We have a 40 mm speaker lying face down in a round seat on a foam ring, inside a toy's head. It needs something to hold it there and keep the foam squeezed, so that it neither buzzes nor leaks sound.

Datum: the faces of two screw bosses, on the speaker's axis. The bosses stand 25.3 mm above and below the axis and take 2.2 mm screws. With the foam properly squeezed, the back of the speaker's rim lies 2.45 mm below the boss faces. The seat's wall stands 1 mm higher than the back of the rim, and is 40.5 mm across inside. The rim is flat from 34.4 to 40 mm across; inside that the basket rises. The terminals stand 13.5 mm below the axis, and two 0.9 mm wires leave them downwards, about 4.5 mm to one side. A tug on the wires shouldn't reach the solder.

The foam pushes back with about 10 N. Make 30,000 a year.

The foam's squeeze should come from the part's shape and not from how hard somebody turns a screw. So the clamp's plate lands on the boss faces, and a ring reaches exactly 2.45 mm below it onto the rim.

The ring is 39.7 mm across outside and about 36.5 mm inside at the rim. That gives a land 1.6 mm wide on the flat, clear of the basket and terminals. Pressing all round keeps the foam even, which two separate clips would not.

It is injection moulded in ABS with a 1.6 mm plate. Two ears, 6 mm wide, run out to the screws, each with 5 N to carry. The ring has 1 degree of draft.

Two pins, 4.9 mm high, stand on the plate below the terminals with a gap of about 2.4 mm. The pair of wires passes between them, so a sideways tug meets a pin before the solder. The pins alone don't stop a straight pull: the pair is 1.8 mm wide and slides in the gap with 0.6 mm to spare. So once the clamp is screwed down, a dab of hot-melt glue, 6 mm wide, 4 mm long along the wires and as high as the pins, locks the pair to both pins and the plate, with a little slack left between it and the solder. The glue grips the pair over 4.6 mm round x 4 mm along = 18 mm². A tug of 10 N loads that with under 0.6 N/mm², and hot melt holds 1 N/mm² or more on PVC insulation.

CAD program (build123d, mm):

```python
"""Speaker clamp.

The speaker's axis runs along z at x = 0, y = 123, and y points up. The boss faces lie at z = -12, with the speaker's rim toward -z.
"""

from functools import cache
from math import radians, tan
from build123d import *

THIN = 1.6  # the clamp's plate
BOSS_DRAFT = 1
SMALL = dict(d=2.2, pilot=1.75, clear=2.5, boss=4.6, well=4.8, tube=7.4, head=4.2, high=1.83)  # thread-forming screw 2.2
NAPE_ROOM = [(0, 0, 0), (-4, 0.02, 0.04), (-8, 0.06, 0.11), (-11.5, 0.13, 0.21), (-14.5, 0.25, 0.35), (-17, 0.46, 0.54), (-18.8, 0.86, 0.88)]
NAPE_FLOOR = NAPE_ROOM[-1][0]
SPEAKER_Y = 123
SPEAKER_D = 40
SPEAKER_RIM = 2.5
MESH = 0.5
GASKET_SQUEEZED = 1.35
SPEAKER_Z = NAPE_FLOOR + MESH + GASKET_SQUEEZED
CLAMP_SCREWS, CLAMP_SEAT = [(0, SPEAKER_Y + way * 25.3) for way in (1, -1)], -12
LEAD_PINS = [(2.6, SPEAKER_Y - 18.9), (6.4, SPEAKER_Y - 18)]  # the speaker's two wires pass between them, and hot-melt glue locks them there


def slope(angle):
    return tan(radians(angle))


def posts(places, d, tip, root, draft=BOSS_DRAFT, mode=Mode.ADD):
    """Round posts or holes along z, d across at the tip and growing toward the root."""
    long = abs(root - tip)
    radii = (d / 2, d / 2 + long * slope(draft))
    with Locations(*[(x, y, (tip + root) / 2) for x, y in places]):
        if draft:
            Cone(*(radii if root > tip else radii[::-1]), long, mode=mode)
        else:
            Cylinder(d / 2, long, mode=mode)


def holes(places, d, start, end, draft=0):
    posts(places, d, start, end, draft, Mode.SUBTRACT)


@cache
def make_speaker_clamp():
    """A ring on the speaker's rim, with two ears."""
    with BuildPart() as clamp:
        with BuildSketch(Plane.XY.offset(CLAMP_SEAT)):
            with Locations((0, SPEAKER_Y)):
                Circle(SPEAKER_D / 2)
                SlotCenterToCenter(2 * (CLAMP_SCREWS[0][1] - SPEAKER_Y), 6, rotation=90)
        extrude(amount=THIN)
        posts([(0, SPEAKER_Y)], SPEAKER_D - 0.3, SPEAKER_Z + SPEAKER_RIM, CLAMP_SEAT, 1)
        holes([(0, SPEAKER_Y)], SPEAKER_D - 3.6, CLAMP_SEAT + THIN, SPEAKER_Z, 1)
        holes(CLAMP_SCREWS, SMALL["clear"], CLAMP_SEAT, CLAMP_SEAT + THIN)
        posts(LEAD_PINS, 1.4, CLAMP_SEAT + 6.5, CLAMP_SEAT + THIN)
    return clamp.part


result = make_speaker_clamp()
```
